A triceratops show head ends in a hooked upper beak, in its own colour, which visitors will touch. It closes the front of a soft foam head at a flat joint: from the beak's lower rear corner, the datum, this joint rises to a point 185 mm higher and 116 mm further forward. The lower beak's tip stands 134 mm ahead of the corner and about 60 mm below it, and must be free to swing down and back up. Its hinge lies 226 mm behind the corner and 7 mm above it, and lets it open 25 degrees. The head's steel ends behind the joint. Thirty a year, under a roof with some blown rain.

No steel reaches this far, so the beak has to keep its shape by itself and still be kind to hands. Firm moulded foam does both, and one mould repeats the sculpted surface thirty times a year.

It is solid. A cavity would save little weight in a piece that stands only some 170 mm ahead of its rear corner, and would weaken the hook. The back is one flat face, about 218 mm long, so contact adhesive gets the whole section.

Underneath, the edge runs nearly level from the corner, then curves down in front of the lower beak. That makes the hook, and it leaves a few millimetres of air before the lower tip, which moves down and back as the mouth opens. Silicone over the joint keeps out the rain.

CAD program (build123d, mm):

```python
"""Upper beak, drawn in its place on the whole figure: it points to -y, z is up, and the datum, its lower rear corner, lies at (0, -1226, 783)."""

import math
from bisect import bisect
from functools import cache
from itertools import accumulate
from build123d import *

HEAD_ROWS = [
    (-1397, 5, 846, 868, 857, 2), (-1396, 18, 800, 908, 850, 2), (-1375, 42, 700, 948, 835, 2),
    (-1335, 63, 722, 976, 825, 2.1), (-1280, 81, 722, 1006, 820, 2.3), (-1215, 97, 712, 1012, 815, 2.4),
    (-1150, 118, 676, 1008, 810, 2.5), (-1080, 148, 662, 1046, 825, 2.6), (-1000, 178, 652, 1096, 850, 2.7),
    (-920, 198, 642, 1106, 880, 2.6), (-860, 208, 638, 1104, 900, 2.5)]
FRILL_RINGS = [
    [(0, -770, 1096), (76, -775, 1090), (140, -785, 1062), (188, -795, 1015), (212, -803, 962), (220, -812, 912), (204, -816, 855), (190, -816, 780), (150, -810, 703), (82, -806, 655), (0, -806, 640)],
    [(0, -600, 1216), (122, -592, 1208), (218, -595, 1138), (272, -640, 1046), (290, -690, 968), (274, -768, 900), (204, -794, 866), (186, -790, 790), (146, -784, 708), (80, -780, 658), (0, -780, 644)],
    [(0, -400, 1362), (162, -368, 1346), (292, -385, 1234), (346, -465, 1086), (348, -580, 960), (312, -722, 888), (204, -776, 872), (184, -768, 795), (144, -760, 712), (79, -756, 662), (0, -756, 648)],
    [(0, -304, 1424), (176, -268, 1398), (318, -290, 1272), (378, -392, 1096), (378, -528, 946), (326, -690, 876), (202, -758, 872), (182, -750, 798), (142, -742, 715), (78, -738, 665), (0, -738, 651)],
    [(0, -272, 1384), (152, -240, 1358), (276, -266, 1248), (330, -372, 1084), (330, -508, 944), (282, -664, 880), (188, -742, 872), (170, -736, 802), (132, -728, 724), (72, -724, 677), (0, -724, 664)],
    [(0, -370, 1314), (138, -342, 1300), (250, -362, 1206), (298, -446, 1070), (300, -560, 958), (258, -684, 902), (176, -738, 872), (158, -732, 806), (122, -724, 734), (66, -720, 690), (0, -720, 677)],
    [(0, -570, 1168), (100, -562, 1158), (182, -570, 1104), (230, -616, 1024), (244, -662, 958), (222, -716, 908), (164, -736, 870), (146, -730, 810), (112, -724, 746), (60, -720, 704), (0, -720, 692)],
    [(0, -706, 1076), (62, -706, 1066), (118, -708, 1030), (158, -712, 984), (176, -718, 938), (172, -728, 900), (148, -732, 862), (130, -728, 812), (100, -724, 760), (54, -722, 722), (0, -722, 710)]]
NAPE_ROW = (-728, 110, 755, 990, 875, 2)
FRILL_OVALS = [((162, -536, 1208), (-8, 154, 110), (70, 10, -40)), ((286, -622, 1030), (23, 84, 44), (30, 3, -44))]
HEAD_RELIEF = [
    ([(0, -745, 1120), (0, -600, 1220), (0, -400, 1355), (0, -320, 1400)], 30, 13),  # crest of the frill
    ([(56, -720, 1122), (62, -600, 1208), (66, -440, 1316)], 26, -9),  # hollow beside it
    ([(102, -958, 1068)], 58, 34),  # horn boss
    ([(106, -1058, 1005), (120, -1025, 1056), (138, -972, 1072), (158, -922, 1048), (176, -905, 1000)], 21, 15),  # brow
    ([(146, -992, 1016)], 30, -13),  # eye hollow
    ([(136, -1006, 1022), (148, -982, 1042), (164, -954, 1024)], 9, 5),  # rims of the eye
    ([(136, -1006, 1016), (152, -982, 998), (165, -954, 1014)], 9, 4),
    ([(128, -1038, 990), (156, -992, 958), (170, -940, 990)], 14, 7),  # fold under the eye
    ([(0, -1290, 995)], 52, 11),  # nose boss
    ([(52, -1270, 945), (68, -1238, 918)], 19, -13),  # nostril
    ([(48, -1312, 925), (40, -1290, 985), (64, -1215, 960), (84, -1196, 890)], 15, 10),  # nostril's rim
    ([(184, -975, 815)], 48, 22),  # cheek boss
    ([(192, -900, 960), (200, -900, 880), (190, -950, 825)], 30, 10),  # cheek bone
    ([(200, -822, 1000), (214, -822, 935)], 15, 11),  # ear fold
    ([(210, -792, 985), (224, -792, 940)], 14, -7),
    ([(244, -770, 945), (290, -700, 925)], 28, 10),  # roll along the frill's lower edge
    ([(88, -1225, 800), (102, -1180, 792), (108, -1152, 755)], 15, 6),  # corner of the mouth
    ([(60, -905, 652), (140, -890, 705), (186, -868, 790)], 14, -6),  # throat folds
    ([(40, -850, 645), (135, -838, 695), (190, -830, 800)], 14, -6)]
MOUTH_LINE = [(-1367, 696), (-1358, 760), (-1335, 784), (-1290, 790), (-1215, 779), (-1178, 756), (-1156, 705), (-1120, 630)]
BEAK_TOP, BEAK_CORNER = (-1342, 968), (-1226, 783)


def smooth(points, t, closed=False):
    """The point at t on the cubic B-spline of a row of points; an open one starts and ends on its end points."""
    n = len(points)
    i = math.floor(t) if closed else min(int(t), n - 2)
    u = t - i
    if closed:
        four = [points[(i + k) % n] for k in (-1, 0, 1, 2)]
    else:
        b, c = points[i], points[i + 1]
        four = [points[i - 1] if i else [2 * p - q for p, q in zip(b, c)], b, c,
                points[i + 2] if i < n - 2 else [2 * q - p for p, q in zip(b, c)]]
    w = ((1 - u) ** 3, 3 * u ** 3 - 6 * u * u + 4, 3 * (u + u * u - u ** 3) + 1, u ** 3)
    return tuple((w[0] * a + w[1] * b + w[2] * c + w[3] * d) / 6 for a, b, c, d in zip(*four))


def evenly(run, count):
    """Places on a spline that part its length evenly; run is that length at every twentieth of a span."""
    marks = [(bisect(run, s := run[-1] * k / count) - 1, s) for k in range(count)]
    return [(i + (s - run[i]) / (run[i + 1] - run[i])) / 20 for i, s in marks]


def stations(lines, step):
    """Places along a bundle of lines, about a step apart and closer where their points crowd."""
    fine = [k / 20 for k in range(20 * (len(lines[0]) - 1) + 1)]
    spots = [[smooth(line, t) for line in lines] for t in fine]
    run = [0, *accumulate(sum(map(math.dist, a, b)) / len(lines) + step / 14 for a, b in zip(spots, spots[1:]))]
    return evenly(run, round(run[-1] / step)) + [fine[-1]]


def half_ring(y, half, bottom, top, mid, full):
    """Eleven points from the top of a row round its left side to its bottom."""
    turns = [math.radians(18 * k) for k in range(11)]
    reach = [(abs(math.sin(t)) ** full + abs(math.cos(t)) ** full) ** (-1 / full) for t in turns]
    return [(half * r * math.sin(t), y, mid + (top - mid if k < 5 else mid - bottom) * r * math.cos(t))
            for k, (t, r) in enumerate(zip(turns, reach))]


def flip(point):
    return (-point[0], point[1], point[2])


def whole(half):
    """A half ring and its mirror image, starting low on the right side."""
    ring = half + [flip(p) for p in half[-2:0:-1]]
    return ring[11:] + ring[:11]


def both_sides(relief):
    return relief + [([flip(p) for p in line], width, height) for line, width, height in relief]


def raised(point, normal, line, width):
    """How much of its height a ridge along a line has at a point of the skin."""
    best = 0
    for a, b in zip(line, line[1:] or line):
        way, off = [q - p for p, q in zip(a, b)], [q - p for p, q in zip(a, point)]
        t = min(max(sum(p * q for p, q in zip(way, off)) / (sum(p * p for p in way) or 1), 0), 1)
        off = [o - t * w for o, w in zip(off, way)]
        deep = sum(o * n for o, n in zip(off, normal))
        best = max(best, math.exp(-(sum(o * o for o in off) - deep ** 2) / width ** 2 - (deep / 42) ** 4))
    return best


def net(cage, step, around, relief=()):
    """Rings of points on the smooth skin of a cage of rings, with its ridges and folds."""
    lines = list(zip(*cage))
    rings = [[smooth(line, t) for line in lines] for t in stations(lines, step)]
    spans = [sum(map(math.dist, a, b)) for a, b in zip(lines, lines[1:] + lines[:1])]
    run = [0, *accumulate(smooth([(s,) for s in spans], k / 20 - 0.475, True)[0] for k in range(20 * len(lines)))]
    rings = [[smooth(ring, t, True) for t in evenly(run, around)] for ring in rings]
    relief = [([smooth(line, t / 3) for t in range(3 * len(line) - 2)] if 2 < len(line) < 8 else line, width, height) for line, width, height in relief]
    zones = [[(min(v) - 3 * width - 15, max(v) + 3 * width + 15) for v in zip(*line)] for line, width, _ in relief]
    first, later = (sum(map(Vector, rings[k]), Vector()) / around for k in (0, len(rings) // 3))
    outward = math.copysign(1, (Vector(rings[0][0]) - first).cross(Vector(rings[0][around // 4]) - first).dot(later - first))
    out = [list(ring) for ring in rings]
    for i in range(1, len(rings) - 1):
        fade = min(i, len(rings) - 1 - i, 3) / 3
        for k, p in enumerate(rings[i]):
            near = [r for r, (x, y, z) in zip(relief, zones) if y[0] < p[1] < y[1] and z[0] < p[2] < z[1] and x[0] < p[0] < x[1]]
            if near:
                across = Vector(rings[i][(k + 1) % around]) - Vector(rings[i][k - 1])
                normal = tuple(across.cross(Vector(rings[i + 1][k]) - Vector(rings[i - 1][k])).normalized() * outward)
                rise = fade * sum(height * raised(p, normal, line, width) for line, width, height in near)
                out[i][k] = tuple(v + rise * n for v, n in zip(p, normal))
    return out


def sculpt(cage, step, around, relief=(), way=1):
    """The solid lofted through the rings of a net, from its first ring or from its last."""
    return Solid.make_loft([Wire([Edge.make_spline([Vector(p) for p in ring], periodic=True, parameters=list(range(around + 1)))])
                            for ring in net(cage, step, around, relief)[::way]])


def cage_of(rows):
    return [whole(half_ring(*row)) for row in rows]


def oval_relief(middle, long, short):
    """A shallow hollow with a raised rim."""
    middle, long, short = Vector(middle), Vector(long), Vector(short)
    rim = [tuple(middle + long * math.cos(k * math.pi / 12) + short * math.sin(k * math.pi / 12)) for k in range(25)]
    return [(rim, 18, 12), ([tuple(middle - long * 0.45), tuple(middle + long * 0.45)], 0.7 * short.length, -8)]


HEAD_CAGE = cage_of(HEAD_ROWS) + [whole(ring) for ring in FRILL_RINGS] + cage_of([NAPE_ROW])


@cache
def head_form():
    return sculpt(HEAD_CAGE, 12, 160, both_sides(HEAD_RELIEF + [r for oval in FRILL_OVALS for r in oval_relief(*oval)]))


SIDE = Plane.YZ


def left_half(form):
    with BuildPart() as half:
        add(form)
        split(bisect_by=SIDE)
    return half.part


def across(low, high):
    """The plane through two points of the side view, facing forward."""
    return Plane((0, *low), x_dir=(1, 0, 0), z_dir=(0, low[1] - high[1], high[0] - low[0]))


BEAK_SEAT = across(BEAK_CORNER, BEAK_TOP)


@cache
def half_head():
    with BuildPart() as head:
        add(left_half(head_form()))
        with BuildSketch(SIDE.offset(-200)):
            with BuildLine():
                Spline(*MOUTH_LINE)
                Polyline(MOUTH_LINE[-1], (MOUTH_LINE[0][0], MOUTH_LINE[-1][1]), MOUTH_LINE[0])
            make_face()
        extrude(amount=400, dir=(1, 0, 0), mode=Mode.SUBTRACT)
    return head.part


@cache
def half_beak():
    return half_head().split(BEAK_SEAT)


with BuildPart() as beak:
    add(half_beak())
    mirror(about=SIDE)

result = beak.part
```
